Each side of our vending kiosk has a small shelf for customers' bags. I need the piece that ties the hollow shelf to the cabinet wall.

Datum: the middle of the shelf's top edge at the wall, x along the wall, y up. The shelf is 1.5 mm steel sheet. The underside of its top lies at y = -1.5 and its end plates' inner faces at x = ±328.5. The end plates touch the wall down to y = -132. The wall is 1.5 mm sheet with two 7 mm holes at x = ±260, y = -30. M5 nuts can be turned from inside the cabinet, and nothing may show from outside.

The load is 300 N downward at the shelf's front edge, 96 mm from the wall. The shelf is indoors, wiped daily and painted as one unit. We need 400 a year.

The shelf tips about the foot of its end plates, 102 mm below the two fixings. Each fixing is pulled with 300 x 96 / 102 / 2 = 141 N and carries 150 N in shear. That is little for M5, so a plain strip will do.

I make it from the same 1.5 mm DC01 as the shelf, so it welds and paints alike. It is laser-cut with no bends. At 657 mm it fills the space between the end plates, and its upper edge butts under the shelf's top, where it is welded.

It is 58.5 mm high. That puts the fixings close to its middle, with 28.5 mm of sheet above them and 30 mm below. A back over the full height would add weight without helping the fixings.

The strip has no holes. M5 studs are welded to its rear face, and their flanges sink into the wall's 7 mm holes, so the strip lies flat on the wall.

The model, in FreeCAD:

```python
"""Shelf back."""

import FreeCAD as App
import Part
from FreeCAD import Vector

SHEET = 1.5
SHELF_L = 660


def make_shelf_back():
    return Part.makeBox(SHELF_L - 2 * SHEET, 60 - SHEET, SHEET, Vector(SHEET - SHELF_L / 2, -60, 0))


result = make_shelf_back()
Part.show(result)
```
